Grippers bolt to this piece at the end of a robot arm. Depths are from the tool face, angles from the tool's locating pin.

- Tool side, ISO 9409-1-50-4-M6: four M6 on Ø50 at 45°; 6 mm H7 pin hole on the same circle; recess Ø31.5 H7 and spigot Ø63 h8, both 6 mm.
- Arm side: a tube of Ø81 with a Ø61 bore, its end face 12 mm deep. It has eight M3 threads on Ø70 at ±34, ±73, ±107 and ±146°, and a 3 mm dowel on that circle at 180°, 3 mm proud. A film of flange sealant on the end face closes the joint.
- Inside the tube, within 18 mm of the axis, wires loop forward to 12 mm deep.
- Load: 5 kg, and up to 50 N m about the axis.
- No screw hole for the tool may let water into the arm.
- Tools are changed often. IP54; 1,000 a year.

Almost every surface is round and several are close fits, so I turn it from 6061-T6 bar, then drill, tap and ream. 

A 2 mm pilot enters the tube's bore and centres the flange, and the dowel sets its angle. The eight M3 screws go in from the tool side, so the flange comes off with the rest of the arm assembled. At 50 N m each carries 50 / 0.035 / 8 = 179 N. Their counterbores are 3.3 mm deep for 3 mm heads, so nothing stands above the outer ring. They clear the 63 mm spigot by 0.5 mm.

M6 threads cut straight into the aluminium would wear as tools are changed, and could strip in the end. So each of the four holes takes a stainless wire thread insert, M6 and 6 mm long. Its tang is broken off and taken out, so that a longer screw can pass.

The thread for the insert is 7.3 mm wide and 8 mm deep, and its 6.3 mm core hole ends at 11 mm. The flange is 14 mm thick there, so 3 mm of metal stays behind each hole, and 1.85 mm beside its core toward the pocket in the back. The end of the thread comes within 1.7 mm of the pocket's corner.

That pocket, Ø40 and 5 mm deep, gives the wires' loop its room and saves 17 g at the end of the arm. It leaves 3 mm behind the recess.

The part in FreeCAD (millimetres):

```python
"""Tool flange. The tool face is at z = -105, and the arm lies toward +z; the tool's locating pin is on +x."""

import math
import FreeCAD as App
import Part
from FreeCAD import Vector

TOOL_REACH = 105  # from z = 0, on the axis of the arm's fifth joint, to the tool face
LEAD, EDGE = 0.5, 0.3  # lead-in chamfers
CLOSE = 0.005
SNUG = 0.01  # play on each side of the dowel in its hole
CLEAR = {2.2: 2.4, 3: 3.4, 4: 4.5, 8: 9}  # clearance holes
THREAD_PITCH = {3: 0.5, 4: 0.7, 6: 1, 7.3: 1, 8: 1, 24: 0.5, 32: 0.5}  # 7.3 takes an M6 wire thread insert
COUNTERBORE = 6  # for M3
DOWEL_HOLE_DEPTH = 3.3


class SLIM:
    bore = 30.5  # the radius of the tube's bore


PILOT = 2


class TOOL:
    r = 40.5
    joint = -93
    pocket = (20, 5)
    screw_r = 35
    angles = (34, 73, 107, 146)
    head = 3.3
    dowel = 3


# thread: its width, to take an M6 wire thread insert, 6 long
class ISO_FACE:  # ISO 9409-1-50-4-M6: spigot 63 h8, recess 31.5 H7, pin hole 6 H7
    bolt_r = 25
    thread = 7.3
    tapped = 8
    pin = 6
    recess_r = 15.75
    spigot_r = 31.5
    depth = 6


def polar(r, angle, z=0):
    return Vector(r * math.cos(math.radians(angle)), r * math.sin(math.radians(angle)), z)


def spaced(count, start=0):
    return [start + 360 * k / count for k in range(count)]


def turned(profile):
    """The solid that a closed (radius, z) profile sweeps about z."""
    points = [Vector(r, 0, z) for r, z in profile]
    section = Part.Face(Part.makePolygon(points + points[:1]))
    return Part.makeSolid(section.revolve(Vector(0, 0, 0), Vector(0, 0, 1), 360))


def drills(d, r, angles, low, high):
    """Holes along z, on a circle."""
    return [Part.makeCylinder(d / 2, high - low, polar(r, a, low)) for a in angles]


def around(shape, r, angles):
    return [shape.translated(polar(r, a)) for a in angles]


def tapped(d, z, way, depth, run_out=3):
    """A blind thread from the face at z, with its core hole some pitches deeper."""
    core = (d - THREAD_PITCH[d]) / 2
    end = depth + run_out * THREAD_PITCH[d]
    return turned([(r, z + way * h) for r, h in ((0, 0), (d / 2, 0), (d / 2, depth), (core, depth), (core, end), (0, end))])


def reamed(d, z, way, depth):
    """A blind pin hole from the face at z, drilled a little deeper."""
    return turned([(r, z + way * h) for r, h in ((0, 0), (d / 2, 0), (d / 2, depth), (d / 2 - 0.1, depth), (d / 2 - 0.1, depth + 0.6), (0, depth + 0.6))])


TOOL_ANGLES = [side * a for side in (1, -1) for a in TOOL.angles]
TOOL_RING = ISO_FACE.depth - TOOL_REACH  # face of the bright ring

pilot, back, face, recess, boss = SLIM.bore - CLOSE, TOOL.joint + PILOT, -TOOL_REACH, ISO_FACE.recess_r, ISO_FACE.spigot_r
part = turned([(0, face + ISO_FACE.depth), (recess, face + ISO_FACE.depth), (recess, face + LEAD), (recess + LEAD, face), (boss - LEAD, face), (boss, face + LEAD),
               (boss, TOOL_RING), (TOOL.r - 1.5, TOOL_RING), (TOOL.r, TOOL_RING + 1.5), (TOOL.r, TOOL.joint), (pilot, TOOL.joint), (pilot, back - EDGE), (pilot - EDGE, back),
               (TOOL.pocket[0], back), (TOOL.pocket[0], back - TOOL.pocket[1]), (0, back - TOOL.pocket[1])])
holes = drills(CLEAR[3], TOOL.screw_r, TOOL_ANGLES, face, back) + drills(COUNTERBORE, TOOL.screw_r, TOOL_ANGLES, face, TOOL_RING + TOOL.head)
holes += around(tapped(ISO_FACE.thread, face, 1, ISO_FACE.tapped), ISO_FACE.bolt_r, spaced(4, 45))
holes.append(reamed(ISO_FACE.pin, face, 1, ISO_FACE.depth).translated(Vector(ISO_FACE.bolt_r, 0, 0)))
holes.append(reamed(TOOL.dowel + 2 * SNUG, TOOL.joint, -1, DOWEL_HOLE_DEPTH).translated(Vector(-TOOL.screw_r, 0, 0)))
for hole in holes:
    part = part.cut(hole)

result = part.removeSplitter()
Part.show(result)
```
